The middle of a round camera pod holds a 14 x 14 mm camera, 1.6 mm thick at its board and 11 mm long with its lens, that looks out square to the pod's axis. Two aluminium end caps of 30 mm outside close it, each with a spigot of 25.9 mm diameter and 1.5 mm length; the inner one has a 2.5 mm notch 12.5 mm from the axis, 70° above the line of sight, that must set the direction of view. A clear dome of 17 mm with a 1 mm skirt covers the lens and should look like a large eye; the camera gives off 0.5 W in a heated room, and 60 pods are built a year.

A sleeve with an eye on its flank and grooves inside is one resin print, painted; at 60 a year a tool would not pay.

The sleeve is 30 mm outside and 26 mm inside, flush with the caps and 0.1 mm over their spigots, and 17.5 mm long. A 2.3 mm key enters the inner cap's notch and clocks the view.

The camera's board slides into two grooves, 1.8 mm wide, which hold only its edges, so air reaches both faces. The grooves are open at both ends and the caps are hollow, so a drop of glue at each edge keeps the board midway between the caps. Its lens then ends 4.7 mm behind the dome's seat. The opening there is 13 mm wide, which leaves 54° free to each side of the axis.

The dome with its 1.8 mm ring is 20.6 mm across, wider than the sleeve is long. The ring and the 28 mm hood behind it therefore reach out over the caps' rims, cut back to 30.2 mm so that they clear them.

CAD program (CadQuery, mm):

```python
"""Scout drum. z is the pod's axis and runs outward, with the inner cap's rim at z = 10.5; the camera looks along x, and y points down."""

import math
import cadquery as cq

SEAM = 0.2
POD_D = 30
POD_BORE = 26
POD_STEPS = (6.5, 10.5, 28, 32.5)
POD_SPIGOT = 1.5
POD_MID = (POD_STEPS[1] + POD_STEPS[2]) / 2
POD_KEY_D, POD_KEY_R = 2.3, 12.5  # clocks the drum on the inner cap
POD_LEAD_ANGLE = 110  # where the camera's lead leaves, under the pod; the key lies opposite
HOOD_D, HOOD_X = 28, 16.5
BEZEL_W = 1.8
BEZEL_EDGE = 0.5
LARGE_BEZEL_X = 17.2
LARGE_DOME = (17, 4.5)
DOME_SEAT = 1
CAMERA_W = 14
CAMERA_T = 1.6
CAMERA_X = 0.5


def polar(radius, angle):
    return radius * math.cos(math.radians(angle)), radius * math.sin(math.radians(angle))


def rod(d, z0, z1):
    return cq.Workplane("XY", origin=(0, 0, z0)).circle(d / 2).extrude(z1 - z0)


def drum(side, bore=POD_BORE):
    """A sleeve with the key that clocks it on the inner cap."""
    z0, z1 = POD_STEPS[1:3]
    key = (
        cq.Workplane("XY", origin=(0, 0, z0))
        .pushPoints([polar(-POD_KEY_R, side * POD_LEAD_ANGLE)])
        .circle(POD_KEY_D / 2)
        .extrude(2 * POD_SPIGOT)
    )
    return cq.Workplane("XY", origin=(0, 0, z0)).circle(POD_D / 2).circle(bore / 2).extrude(z1 - z0).union(key)


def bezel(d, y, z, face):
    return (
        cq.Workplane("YZ", origin=(0, y, z))
        .circle(d / 2 + BEZEL_W)
        .extrude(face)
        .faces(">X")
        .edges()
        .fillet(BEZEL_EDGE)
    )


# grooved for the camera
ribs = (
    cq.Workplane("XY")
    .box(CAMERA_T + 2.6, POD_BORE + 1, CAMERA_W + 0.4)
    .cut(cq.Workplane("XY").box(10, CAMERA_W - 1.6, 20))
    .cut(cq.Workplane("XY").box(CAMERA_T + 0.2, CAMERA_W + 0.2, 20))
    .translate((CAMERA_X + CAMERA_T / 2, 0, POD_MID))
)

hood = (
    cq.Workplane("YZ", origin=(0, 0, POD_MID))
    .circle(HOOD_D / 2)
    .extrude(HOOD_X)
    .faces(">X")
    .edges()
    .fillet(1)
    .union(bezel(LARGE_DOME[0], 0, POD_MID, LARGE_BEZEL_X))
    .cut(rod(POD_D - 1, 0, 40))
    .cut(rod(POD_D + SEAM, 0, POD_STEPS[1]))
    .cut(rod(POD_D + SEAM, POD_STEPS[2], 40))
)

# The floor of the dome's seat
seat = cq.Workplane("YZ", origin=(LARGE_BEZEL_X - DOME_SEAT, 0, POD_MID))

result = (
    drum(1)
    .union(ribs)
    .union(hood)
    .cut(seat.circle(LARGE_DOME[0] / 2 + 0.1).extrude(3))
    .cut(seat.circle(6.5).extrude(6, both=True))
)
```
